Two of these a year join a ball carriage to the strut of a test cylinder and to an arm that meets the end stops. Take the middle of the carriage's mounting face as datum. The carriage is 44 mm wide and 92 mm long, with four M5 threads on 32 × 50 mm. The strut's near face runs 19 mm above the datum; it turns on a 12 mm pin over the datum, held by an M6 screw, and pushes sideways with 330 N. The arm lies across the upper end, 46 mm from the datum, on four M5 screws: 27 mm to each side, 9 mm above and 9 mm below the mounting face. Falling on a stop lifts the arm with 1,150 N, 52.5 mm below the mounting face and 38.5 mm to one side. Water splashes it.

Sideways force shouldn't rest on the friction of four M5 screws, so the block straddles the carriage. Two lips, 15 mm deep, form a channel of 44.1 mm, and screws in M5 threads through the lips push the carriage against the far one. The lips also give the arm's lower pair of screws something to hold in.

The plate is 18 mm thick, which leaves the strut 1 mm. It sinks the carriage screws' heads 7 mm, and seats the pin in a bore 12 mm wide and 4 mm deep, with the M6 thread below. The arm's threads are 14 mm deep: its load acts well outside the screws, and even 4 kN on one M5 would be 280 MPa over 14.2 mm².

Milling from 6061 suits two pieces. Black anodising protects them from splashes.

CAD program (CadQuery, mm):

```python
"""Slider block."""

import cadquery as cq

TAP_DRILL = {3: 2.5, 4: 3.3, 5: 4.2, 6: 5, 8: 6.8, 10: 8.5, 12: 10.2}
CLEAR = {3: 3.4, 4: 4.5, 5: 5.5, 6: 6.6, 8: 9, 10: 10.5, 12: 13}
CHIP_ROOM = 3  # drilled beyond a blind thread
LEAD_IN = 0.5
CARRIAGE_WIDE = 44
CARRIAGE_HOLES = [(x, y) for x in (-16, 16) for y in (-25, 25)]
BLOCK_WIDE, BLOCK_HIGH, UPPER_HIGH, BLOCK_THICK, BLOCK_LIP, BLOCK_R = 64, 92, 66, 18, 15, 2
BLOCK_CHANNEL = CARRIAGE_WIDE + 0.1
BLOCK_BORE_D, BLOCK_GRIP = 10, 11
PIVOT_D = 12
PIVOT_SEAT = 4
PUSH_Y, UPPER_PUSH_Y, PUSH_Z = (-14, 14), (-24, -8, 24), -8  # threads in the lips; screws in the outer two press the carriage against the far lip
ARM_TAPPED = 14
ARM_HOLES = [(x, y) for x in (0, 18) for y in (-27, 27)]


def tapped(d, depth):
    """A blind thread along -y from the origin, ending in the drill's point."""
    drill = TAP_DRILL[d]
    end = depth + CHIP_ROOM
    return (
        cq.Workplane("XY")
        .polyline([
            (0, 0),
            (d / 2, 0),
            (d / 2, -depth),
            (drill / 2, -depth),
            (drill / 2, -end),
            (0, -end - 0.3 * drill),
        ])
        .close()
        .revolve(360, (0, 0), (0, 1))
    )


def carriage_block(high, lip_threads, arm_holes):
    """Lies on the carriage at z = 0 and carries the strut's pivot on its top; y is upright."""
    half = BLOCK_CHANNEL / 2
    channel = (
        cq.Workplane("XZ")
        .polyline([
            (-half, 0),
            (-half, LEAD_IN - BLOCK_LIP),
            (-half - LEAD_IN, -BLOCK_LIP),
            (half + LEAD_IN, -BLOCK_LIP),
            (half, LEAD_IN - BLOCK_LIP),
            (half, 0),
        ])
        .close()
        .extrude(high / 2, both=True)
    )
    block = (
        cq.Workplane("XY", origin=(0, 0, -BLOCK_LIP))
        .box(BLOCK_WIDE, high, BLOCK_LIP + BLOCK_THICK, centered=(True, True, False))
        .edges("|Z")
        .fillet(BLOCK_R)
        .cut(channel)
    )
    block = (
        block.faces(">Z")
        .workplane(origin=(0, 0, 0))
        .pushPoints(CARRIAGE_HOLES)
        .cboreHole(CLEAR[5], BLOCK_BORE_D, BLOCK_THICK - BLOCK_GRIP)
    )
    block = (
        block.faces(">Z")
        .workplane(origin=(0, 0, 0))
        .cboreHole(6, PIVOT_D, PIVOT_SEAT)
        .faces(">Z")
        .edges(cq.selectors.RadiusNthSelector(-1))
        .chamfer(LEAD_IN)
    )
    block = block.cut(
        cq.Workplane("YZ")
        .pushPoints([(y, PUSH_Z) for y in lip_threads])
        .circle(5 / 2)
        .extrude(BLOCK_WIDE / 2, both=True)
    )
    for x, y in arm_holes:
        block = block.cut(tapped(5, ARM_TAPPED).translate((y, high / 2, BLOCK_THICK / 2 - x)))
    return block


BLOCKS = {"slider_block": (BLOCK_HIGH, PUSH_Y, ARM_HOLES), "upper_block": (UPPER_HIGH, UPPER_PUSH_Y, [])}

result = carriage_block(*BLOCKS["slider_block"])
```
